This tray supports a wafer cassette's end while the nest tips upright; then a fixed pad takes over. Measure from its pivot axis and middle plane, nest upright; back is away from the door.

- Two pivot pins, free to turn: flats 4 mm off the axis, 72.5 to 86.5 mm out. Threads 81.5 mm out, 5 mm above and 3.5 mm below: M3, lower left M4 for earthing.
- Cross plate: top 11 mm up, 12 to 89 mm back.
- Brackets: inner faces 87.5 mm out; feet on the cross plate, to 41 mm back; noses 14 mm up, 47 to 49 mm back.
- Pad: 92 x 106 mm, centred 143 mm back, top 14.5 mm up, to stand 1 mm proud.
- Rollers: 13 mm diameter, 64 to 69 mm out, centred 11.5 mm forward, 18.5 mm up.
- Deck walls: 103 mm out.

A hand may press 100 N on the back edge. Vacuum, alcohol; no zinc, no paint. 150 yearly.

Height decides the thickness. The floor lies on the cross plate at 11 mm and the pad's top is at 14.5 mm, so 2.5 mm sheet leaves the pad 1 mm proud. It also leaves 0.5 mm under the bracket noses, so the tray can float.

The pad rises through a window of 95 x 110 mm, with 1.5 mm free at the sides and 2 mm at the ends. Only an 8 mm strip remains behind it, so a 10 mm lip is bent down there to stiffen it.

With 100 N on the middle of the back edge, the two arms beside the window bend at the cross plate's edge: 100 × 117 / 111 mm³ = 105 MPa, about half of yield. A push on one corner is to be tested.

The floor is 202 mm wide, and 173 mm between the brackets. At the front an apron bends down onto the pins' flats, with windows under the rollers.

Bare 304, laser-cut and bent, lets the earth stud meet clean metal. The back edge of the pad's window lies 3 mm from the lip's bend, and the upper screw holes 1.5 mm from the apron's. That is too near to stay true, so these are cut after bending.

The part in OpenSCAD (millimetres):

```openscad
// Tray.

$fn = 96;

eps = 0.01;
LEFT = -1;
RIGHT = 1;
SIDES = [LEFT, RIGHT];
CLEAR = [[3, 3.4], [4, 4.5], [5, 5.5], [6, 6.6]];
DECK_BACK = -88;
DECK_LENGTH = 106;
PAD_W = 92;
PAD_Y = DECK_BACK - DECK_LENGTH / 2;
LUG_Y = 2;
CROSS_T = 11;
TRAY_T = 2.5;
TRAY_HALF = 101;
TRAY_NECK = 86.5;
TRAY_SHOULDER = -45.5;
TRAY_FRONT = -206;
APRON_LEAN = 20;
WINDOW_IN = 59;
PADDLE_T = 8;
PADDLE_IN = 72.5;
APRON_X = 81.5;
APRON_HOLES = [5, -3.5];
APRON = PADDLE_T / 2 + TRAY_T;  // its outer face, from the origin

// Y and Z of a point at height v on the apron, w out from its outer face.
function apron_point(v, w) =
    [(APRON + w) * cos(APRON_LEAN) + v * sin(APRON_LEAN),
     v * cos(APRON_LEAN) - (APRON + w) * sin(APRON_LEAN)];

TRAY_PATH = [
    [TRAY_FRONT + TRAY_T / 2, 3.5],
    [TRAY_FRONT + TRAY_T / 2, CROSS_T + TRAY_T / 2],
    [-9, CROSS_T + TRAY_T / 2],
    for (v = [13, -8.5]) apron_point(v, -TRAY_T / 2)
];

function unit(v) = v / norm(v);
function xy(c) = [c.x, c.y];

// Points of the arc that rounds corner p, between its neighbours, to radius r.
function arc(before, p, after, r) =
    let (
        a = unit(before - p),
        b = unit(after - p),
        half = acos(a * b) / 2,
        centre = p + unit(a + b) * r / sin(half),
        start = p + a * r / tan(half) - centre,
        from = atan2(start.y, start.x),
        sweep = (180 - 2 * half) * sign(cross(-a, b)),
        steps = max(2, ceil($fn * abs(sweep) / 360))
    )
    [for (i = [0 : steps]) centre + r * [cos(from + sweep * i / steps), sin(from + sweep * i / steps)]];

// A polygon, rounded at the corners that have a radius.
module outline(corners) {
    n = len(corners);
    polygon([
        for (i = [0 : n - 1])
            each len(corners[i]) == 3
                ? arc(xy(corners[(i + n - 1) % n]), xy(corners[i]), xy(corners[(i + 1) % n]), corners[i][2])
                : [corners[i]]
    ]);
}

// Corners of one face of a bent sheet, along its middle line.
function face(path, t, side) =
    let (last = len(path) - 1)
    [for (i = [0 : last])
        let (
            j = max(i - 1, 0),
            k = min(i, last - 1),
            a = unit(path[j + 1] - path[j]),
            b = unit(path[k + 1] - path[k]),
            w = a + b,
            corner = path[i] + [-w.y, w.x] * (side * t / 2 / (1 + a * b)),
            turn = cross(a, b) * side
        )
        i == 0 || i == last ? corner : [corner.x, corner.y, turn > 0 ? t : 2 * t]];

// Corners of a sheet's section along its middle line, bent to an inside radius of one thickness.
function bent(path, t) =
    let (right = face(path, t, RIGHT))
    concat(face(path, t, LEFT), [for (i = [len(right) - 1 : -1 : 0]) right[i]]);

module both_sides() {
    children();
    mirror([1, 0, 0]) children();
}

// Puts z = 0 on the apron's outer face, with z outwards and y up the apron.
module on_apron() {
    rotate([-APRON_LEAN, 0, 0])
        rotate([90, 0, 180])
            translate([0, 0, APRON])
                children();
}

// The stud for the host's earth strap takes the lower left hole.
function apron_threads(side) = [3, side == LEFT ? 4 : 3];

module tray() {
    difference() {
        rotate([90, 0, 90])
            linear_extrude(2 * TRAY_HALF, center = true)
                outline(bent(TRAY_PATH, TRAY_T));

        linear_extrude(40, center = true) {
            // narrow between the brackets
            both_sides()
                outline([[TRAY_NECK, 20], [TRAY_NECK, TRAY_SHOULDER, 1], [110, TRAY_SHOULDER], [110, 20]]);
            translate([0, PAD_Y - LUG_Y])
                offset(r = 5)
                    square([PAD_W + 3 - 10, DECK_LENGTH + 4 - 10], center = true);
        }

        // windows under the sill rollers, and notches below them
        on_apron()
            translate([0, 0, -3 * TRAY_T])
                linear_extrude(3 * TRAY_T + eps)
                    both_sides() {
                        outline([[WINDOW_IN, 20], [WINDOW_IN, 4, 1.5], [PADDLE_IN, 4, 1.5], [PADDLE_IN, 20]]);
                        outline([[WINDOW_IN, -20], [WINDOW_IN, -2, 1.5], [PADDLE_IN, -2, 1.5], [PADDLE_IN, -20]]);
                    }
        slope = TRAY_PATH[3] - TRAY_PATH[2];
        translate([0, TRAY_PATH[2].x, TRAY_PATH[2].y])
            rotate([atan2(slope.y, slope.x), 0, 0])
                linear_extrude(2 * TRAY_T, center = true)
                    both_sides()
                        outline([[WINDOW_IN, 15], [WINDOW_IN, 6, 1.5], [PADDLE_IN, 6, 1.5], [PADDLE_IN, 15]]);

        // the lip's ends are cut back
        translate([0, TRAY_FRONT + TRAY_T + eps, 0])
            rotate([90, 0, 0])
                linear_extrude(TRAY_T + 2 * eps)
                    both_sides()
                        polygon([
                            [TRAY_HALF, 8],
                            [TRAY_HALF - 12, TRAY_PATH[0].y],
                            [TRAY_HALF - 12, TRAY_PATH[0].y - 1],
                            [TRAY_HALF + 1, TRAY_PATH[0].y - 1],
                            [TRAY_HALF + 1, 8]
                        ]);

        for (s = SIDES, i = [0, 1])
            on_apron()
                translate([-s * APRON_X, APRON_HOLES[i], -TRAY_T - eps])
                    cylinder(d = lookup(apron_threads(s)[i], CLEAR), h = TRAY_T + 2 * eps);
    }
}

tray();
```
